In an optical instrument, light comes down from a shutter to a spectrometer through a rigid quartz rod, 3 mm thick and 34 mm long. Your part joins the two and holds the rod on their common axis.

Take the spectrometer's upper shoulder as zero. From it an M8 nipple stands up 5 mm. The shutter's underside is at 45 mm, and a like nipple points down from it. The rod lies midway and must touch neither nipple. The shutter weighs 35 g and has no other support, because the cover above has to lift off freely. The shoulder below is 14 mm across. Dry, closed interior, -40 to +60 °C. The yearly need is 120.

A plain post does everything here: 12 mm bright bar in 6061, 45 mm long, so both shoulders seat on its faced ends and set the distance. The load is only a 35 g shutter, so the thread sets the diameter: 12 mm leaves 2 mm of wall outside M8, and stays within the 14 mm shoulder.

Each end is tapped M8, 7 mm deep for a 5 mm nipple, so the shoulder always seats before the thread runs out.

A 3.1 mm hole runs right through. Between the two tapped ends about 25 mm of it remains, enough to hold the 34 mm rod straight, with room for a film of glue. Centred, the rod ends 0.5 mm from each nipple.

The part is turned, drilled and tapped from both ends, with small chamfers. Nothing needs milling, as it is round throughout.

CAD program (build123d, mm):

```python
"""Guide post."""

from build123d import *

PITCH = {2: 0.4, 3: 0.5, 4: 0.7, 5: 0.8, 6: 1, 8: 1.25, 12: 1.75, 16: 2}
LEAD = -0.5  # a negative corner size is a chamfer
GUIDE_POST = (12, 45)
GUIDE_D = 3
NIPPLE = (8, 5)


def outline(*corners):
    """A closed outline; a third number rounds that corner, or chamfers it if it is negative."""
    with BuildSketch() as sketch:
        Polygon(*[c[:2] for c in corners], align=None)
        for x, y, size in (c for c in corners if len(c) == 3):
            corner = sketch.vertices().sort_by_distance((x, y, 0))[0]
            fillet(corner, size) if size > 0 else chamfer(corner, -size)
    return sketch.sketch


def profile(*corners):
    """An outline of radii and heights, to be revolved about z."""
    return Plane.XZ * outline(*corners)


def sink(steps, places):
    """Cuts a hole, given as radii and depths, at each place."""
    corners = [(0, 0, -steps[0][1]), *[(r, 0, -depth) for r, depth in steps], (0, 0, -steps[-1][1])]
    tool = Solid.revolve(Face(Wire.make_polygon(list(dict.fromkeys(corners)))), 360, Axis.Z)
    with Locations(*places):
        add(tool, mode=Mode.SUBTRACT)


def plain(d, depth):
    return [(d / 2, 0), (d / 2, depth)]


def blind(d, depth, drill, deeper):
    """A tapped or reamed hole, and the rest of the drilled hole under it."""
    return [*plain(d, depth), (drill / 2, depth), (drill / 2, depth + deeper), (0, depth + deeper + 0.18 * drill)]


def tapped(d, depth):
    return blind(d, depth, round(d - PITCH[d] + 0.01, 1), 1.6 * PITCH[d])


(d, high), (thread, long) = GUIDE_POST, NIPPLE
with BuildPart() as post:
    revolve(profile((0, 0), (d / 2, 0, LEAD), (d / 2, high, LEAD), (0, high)))
    sink(plain(GUIDE_D + 0.1, high), [Pos(0, 0, high)])
    sink(tapped(thread, long + 2), [Pos(0, 0, high), Rot(180, 0, 0)])

result = post.part
```
